- Seals the rear of a servo motor to IP64 and gives hand access to the shaft.
- Datum: the housing's rear face; distances run outward. Angles run clockwise as seen from outside, from the middle of a flat.
- Housing: 142 square with a stepped recess in each corner (faces 47 from the axis); bore 134; four M5 threads on a 149 circle from 32°.
- Pockets 9 wide, for the ears of the rear shield, break that face out to radius 73, at 57° and every 90°; the seal has to pass round them. The ears' screws lie on a 137 circle; their heads and the shield's rim end 2 mm inside the face.
- The resolver's plug and nut stand out by up to 2.2 mm.
- The shaft ends at 11.5 mm in a 9 mm hexagon. A socket must reach it through an opening closed by a plug: M20 x 1.5, thread 6 long, head 26, with O-ring.
- 3,000 a year.

A thin lid with a boss and sunk screw seats suits pressure die casting in A380. It is 9 mm deep with a 3 mm wall, so its floor lies 6 mm out and clears the resolver's plug by 3.8.

A plain round seal would run across the pockets. The groove therefore follows a 137.4 circle and loops round each pocket at 6.2 from its screw, still inside the outline and inside the cover screws. It is milled 2.5 wide and 1.55 deep, which squeezes a 2 mm cord by 22 %.

A 133.8 lip, 1.5 high, centres the cover in the housing. The M5 heads sink until 3.6 mm of metal is left below them; four matching pockets core out the other thick corners.

The M20 thread needs more than the wall, so a 28 mm boss adds 4 mm outside and makes it 7 long.

The part in FreeCAD (millimetres):

```python
"""Rear cover."""

import math
import FreeCAD as App
import Part
from FreeCAD import Vector

LEAD_IN = 0.5  # chamfer on the lip
FRAME = 142  # across the flats, and across the floors of the corner recesses
RIB = 47  # from the axis to the faces of the corner recesses
RIB_CHAMFER = 4
OUTLINE_R = 1
BODY_L = 210
SEAM_Z = -17  # the housing's front end, from the motor's mounting face
SHIELD_ANGLE = 57
CLEARANCE = {3: 3.4, 4: 4.5, 5: 5.5, 6: 6.6}
HOUSING_L = 184
HOUSING_END_Z = SEAM_Z - HOUSING_L
EAR_CIRCLE = 137
COVER_CIRCLE = 149
COVER_ANGLE = 32
DIE_DRAFT = 3
COVER_GROOVE_W = 2.5
COVER_GROOVE_DEPTH = 1.55
COVER_SEAL_D, COVER_SEAL_LOOP, COVER_SEAL_BEND = 137.4, 6.2, 4  # the seal's middle line, which loops round each ear's pocket
COVER_T = BODY_L + HOUSING_END_Z
COVER_DRAFT = 1.5
COVER_WALL, COVER_POCKET, LIP_D, LIP_H = 3, 129, 133.8, 1.5
COVER_COUNTERBORE, COVER_SEAT = 9.5, 3.6
RELEASE_THREAD, RELEASE_BOSS_D, RELEASE_BOSS_H = 20, 28, 4  # M20 x 1.5: lets a socket onto the shaft's hexagon


def polar(radius, angle):
    return radius * math.cos(math.radians(angle)), radius * math.sin(math.radians(angle))


def circle_of(diameter, first, count=4):
    return [polar(diameter / 2, first + k * 360 / count) for k in range(count)]


COVER_HOLES = circle_of(COVER_CIRCLE, COVER_ANGLE)


def rise(depth, draft):
    return depth * math.tan(math.radians(draft))


def arc(start, middle, end):
    return Part.Arc(start, middle, end).toShape()


def rounded_wire(points, radii):
    """A closed polygon with rounded corners; a radius of 0 leaves the corner sharp."""
    corners = []
    for k, (p, size) in enumerate(zip(points, radii)):
        if not size:
            corners.append((p, None, p))
            continue
        a = (points[k - 1] - p).normalize()
        b = (points[(k + 1) % len(points)] - p).normalize()
        half = a.getAngle(b) / 2
        setback = size / math.tan(half)
        middle = p + (a + b).normalize() * (size / math.sin(half) - size)
        corners.append((p + a * setback, middle, p + b * setback))
    edges = []
    for k, (start, middle, end) in enumerate(corners):
        if middle is not None:
            edges.append(arc(start, middle, end))
        edges.append(Part.LineSegment(end, corners[(k + 1) % len(corners)][0]).toShape())
    return Part.Wire(edges)


def round_piece(*corners):
    """A round piece from half of its section, given as (radius, z) or (radius, z, corner radius)."""
    points = [Vector(c[0], 0, c[1]) for c in corners]
    radii = [c[2] if len(c) == 3 else 0 for c in corners]
    section = Part.Face(rounded_wire(points, radii))
    return section.revolve(Vector(0, 0, 0), Vector(0, 0, 1), 360)


def outline_corners(inset=0):
    """The body's outline: a square with a stepped recess at each corner."""
    half, rib = FRAME / 2 - inset, RIB - inset
    floor, cut = half * math.sqrt(2) - rib, RIB_CHAMFER - inset * (2 - math.sqrt(2))
    eighth = [(half, rib - cut), (half - cut, rib), (floor, rib)]
    quarter = eighth + [(y, x) for x, y in reversed(eighth)]
    return [(x * c - y * s, x * s + y * c) for c, s in ((1, 0), (0, 1), (-1, 0), (0, -1)) for x, y in quarter]


def outline(z, inset=0):
    points = [Vector(x, y, z) for x, y in outline_corners(inset)]
    return rounded_wire(points, [OUTLINE_R] * len(points))


def rear_cover_body():
    """The die casting. z = 0 bears on the housing, and the lip points to +z."""
    floor, lip, pocket = COVER_WALL - COVER_T, LIP_D / 2, COVER_POCKET / 2
    sink, depth = COVER_COUNTERBORE / 2, COVER_T - COVER_SEAT
    cover = Part.makeLoft([outline(0), outline(-COVER_T, rise(COVER_T, COVER_DRAFT))], True, True)
    cover = cover.makeFillet(0.6, [e for e in cover.Edges if e.CenterOfMass.z < -COVER_T + 0.01])
    rim = round_piece((0, 0), (lip, 0), (lip, LIP_H - LEAD_IN), (lip - LEAD_IN, LIP_H), (0, LIP_H))
    boss, end = RELEASE_BOSS_D / 2, -COVER_T - RELEASE_BOSS_H
    release = round_piece((0, end), (boss, end), (boss + rise(RELEASE_BOSS_H, DIE_DRAFT), -COVER_T, 1), (boss + 2, -COVER_T), (boss + 2, floor), (0, floor))
    cover = cover.fuse(rim).fuse(release).removeSplitter()
    cover = cover.cut(round_piece((0, LIP_H), (pocket, LIP_H), (pocket - rise(LIP_H - floor, 4), floor, 2), (0, floor)))
    counterbore = round_piece((0, 0), (sink + rise(depth, 4), 0), (sink, depth, 0.5), (0, depth))
    # four sink the screw heads, four core out the ribs
    return cover.cut([counterbore.translated(Vector(x, side * y, -COVER_T)) for x, y in COVER_HOLES for side in (1, -1)])


def cover_seal_line(grow=0):
    """The area within the seal's middle line."""
    ring, loop, bend = COVER_SEAL_D / 2 + grow, COVER_SEAL_LOOP + grow, COVER_SEAL_BEND - grow
    # the bends' centres, from the axis and from the ear
    ear, reach, gap = EAR_CIRCLE / 2, COVER_SEAL_D / 2 + COVER_SEAL_BEND, COVER_SEAL_LOOP + COVER_SEAL_BEND
    swing = math.degrees(math.acos((reach**2 + ear**2 - gap**2) / (2 * reach * ear)))
    edges = []
    for k in range(4):
        angle = SHIELD_ANGLE + k * 90
        centre = Vector(*polar(ear, angle), 0)
        before = Vector(*polar(reach, angle - swing), 0)
        after = Vector(*polar(reach, angle + swing), 0)
        p1 = Vector(*polar(ring, angle - swing), 0)
        p2 = centre + (before - centre) * (loop / gap)
        p3 = centre + (after - centre) * (loop / gap)
        p4 = Vector(*polar(ring, angle + swing), 0)
        edges += [
            arc(p1, before + (p1 + p2 - before * 2).normalize() * bend, p2),
            arc(p2, Vector(*polar(ear + loop, angle), 0), p3),
            arc(p3, after + (p3 + p4 - after * 2).normalize() * bend, p4),
            arc(p4, Vector(*polar(ring, angle + 45), 0), Vector(*polar(ring, angle + 90 - swing), 0)),
        ]
    return Part.Face(Part.Wire(edges))


def drill(radius, x=0, y=0):
    bottom = -COVER_T - RELEASE_BOSS_H - 1
    return Part.makeCylinder(radius, LIP_H + 1 - bottom, Vector(x, y, bottom))


cover = rear_cover_body()
down = Vector(0, 0, -COVER_GROOVE_DEPTH)
groove = cover_seal_line(COVER_GROOVE_W / 2).extrude(down).cut(cover_seal_line(-COVER_GROOVE_W / 2).extrude(down))
cover = cover.cut(groove)
cover = cover.cut([drill(CLEARANCE[5] / 2, x, y) for x, y in COVER_HOLES])
cover = cover.cut(drill(RELEASE_THREAD / 2))

result = cover
Part.show(result)
```
